This upright slides with a robot arm on top. Datum: rail seat face, rail centreline, top end.

- Rail: 23 mm wide, 200 long; M6 screws at 20, 80, 140 and 200 mm from the top, reaching 12 mm in. It must be held straight.
- Arm's plate, on top: 6.6 mm holes 7 and 38 mm behind the seat, at +14 and −6 mm across. 22.5 mm behind, for soft steel dowels 5 × 10 mm, a hole and a slot at the same two positions.
- Stop bar, 211 mm below the top: two M6 screws 38 mm behind, at +12 and −4 mm.
- Opening passed through: to 46.5 mm behind the seat, +22.5 to −14.5 mm across, its corners rounded to 3.2 mm; keep 1 mm clear.
- Loads: 154 N of weight; in a crash 250 N m about the vertical; 2.4 kN on the stop bar, 61 mm behind the seat.
- 300 a year.

Twist in a crash is the worst load, so I fill the opening with a solid bar of 6061-T6, 45 × 34 mm and 211 mm long. The plain section then sees about 22 MPa. But square rear edges would come within 0.8 mm of the opening's rounded corners, not 1 mm. So both edges have a 0.5 mm chamfer, which leaves 1.1 mm.

The rail seat is milled along the whole length, with a shoulder 3 mm high at 11.5 mm from the centreline. The rail is pushed against it, which keeps it straight. Its screws have 14 mm of thread.

At the upper stop the bar pries about the seat-side edge: 2.4 kN × 61 / 38 = 3.9 kN on two screws, so those threads are 16 mm deep.

The top joint is the weak place. Four M6 at about 10 kN hold some 110 N m by friction. Two dowels 20 mm apart must take the other 140 N m, 7 kN each. With the soft 5 × 10 mm dowels that is about 280 MPa on 5 × 5 mm of aluminium, which yields at about 275. Those dowels themselves would see about 360 MPa of shear, too much for soft steel. So I use two hardened dowels 8 × 20 mm at the same places, 12 mm deep in the bar and 8 mm in the arm's plate. The bar no longer fits a plate made for 5 mm dowels: I ask the plate's designer for a hole and a slot 8 mm wide and 9 mm deep instead, in its 10 mm. That brings about 110 MPa on the aluminium and 140 MPa in the dowels. That has to be tested.

The model, in OpenSCAD:

```openscad
/* Lift ram, lying flat: x points up, with the top end at x = -10, and y runs across from the rail's centreline.
   The rail seats on z = 0, against a shoulder; behind the seat is -z. */

$fn = 96;

eps = 0.01;

PITCH = 1;  // M6
PIN_TIGHT = 0.02;
PLATE_T = 10;
COLUMN_SCREW = 6;
SPINE_X = [-50, 65];
SPINE_Y = 14;
SPINE_T = 12;
RAM_T = 45;
RAM_Y = [29, 63];
RAM_SHOULDER = 3;
RAM_EDGE = 0.5;  // chamfer of the rear edges, which pass the opening's rounded corners
RAM_SCREWS = [for (x = [-13, 18], y = [36, 56]) [x, y]];
RAM_PINS = [[2.5, 36], [2.5, 56]];
RAM_PIN = 8;
RAM_PIN_IN = 12;  // hardened dowels 8 x 20, 12 of it in the bar
BAR_Z = -233;
BAR_H = 12;
BAR_SCREWS = [[-13, 38], [-13, 54]];

// Profile rail 25 with one preloaded carriage.
RAIL_WIDE = 23;
RAIL_PITCH = 60;
RAIL_TOP = 40;
CARRIAGE_W = 48;
RAIL_Z = -120;  // its middle

// the rail's seat and centreline, seen from above
RAIL_X = SPINE_X[1] - RAIL_TOP;
RAIL_Y = SPINE_Y + SPINE_T + CARRIAGE_W / 2;

COLUMN_THREAD = 14;
BAR_THREAD = 16;
RAIL_SCREWS = [for (k = [-1.5, -0.5, 0.5, 1.5]) [RAIL_Z + k * RAIL_PITCH, 0]];
RAM_ENDS = [BAR_Z + BAR_H, -PLATE_T];


module from_above(spots, z) {
    for (p = spots)
        translate([p[0], p[1], z])
            children();
}

module drill(d, depth) {
    translate([0, 0, -depth])
        cylinder(d = d, h = depth + eps);
}

// Blind thread, with the tap drill two pitches deeper.
module tap(m, depth) {
    drill(m, depth);
    drill(m - PITCH, depth + 2 * PITCH);
}

// Section across the ram: y across, z up from the rail's seat.
module ram_section() {
    low = RAIL_Y - RAM_Y[1];
    high = RAIL_Y - RAM_Y[0];
    polygon([
        [low + RAM_EDGE, -RAM_T],
        [high - RAM_EDGE, -RAM_T],
        [high, -RAM_T + RAM_EDGE],
        [high, RAM_SHOULDER],
        [RAIL_WIDE / 2, RAM_SHOULDER],
        [RAIL_WIDE / 2, 0],
        [low, 0],
        [low, -RAM_T + RAM_EDGE]
    ]);
}

// Places on the lower (0) or upper (1) end, from their x and y seen from above.
// There the seat is at x = 25 and the rail's centreline at y = 50; behind the seat is -x, and + across is -y.
module ram_end(spots, end) {
    for (p = spots)
        translate([RAM_ENDS[end], RAIL_Y - p[1], p[0] - RAIL_X])
            rotate([0, 90 * (2 * end - 1), 0])
                children();
}

difference() {
    translate([RAM_ENDS[0], 0, 0])
        rotate([90, 0, 90])
            linear_extrude(RAM_ENDS[1] - RAM_ENDS[0])
                ram_section();

    from_above(RAIL_SCREWS, 0) tap(COLUMN_SCREW, COLUMN_THREAD);
    ram_end(RAM_SCREWS, 1) tap(COLUMN_SCREW, COLUMN_THREAD);
    ram_end(BAR_SCREWS, 0) tap(COLUMN_SCREW, BAR_THREAD);
    ram_end(RAM_PINS, 1) drill(RAM_PIN - PIN_TIGHT, RAM_PIN_IN + 1);
}
```
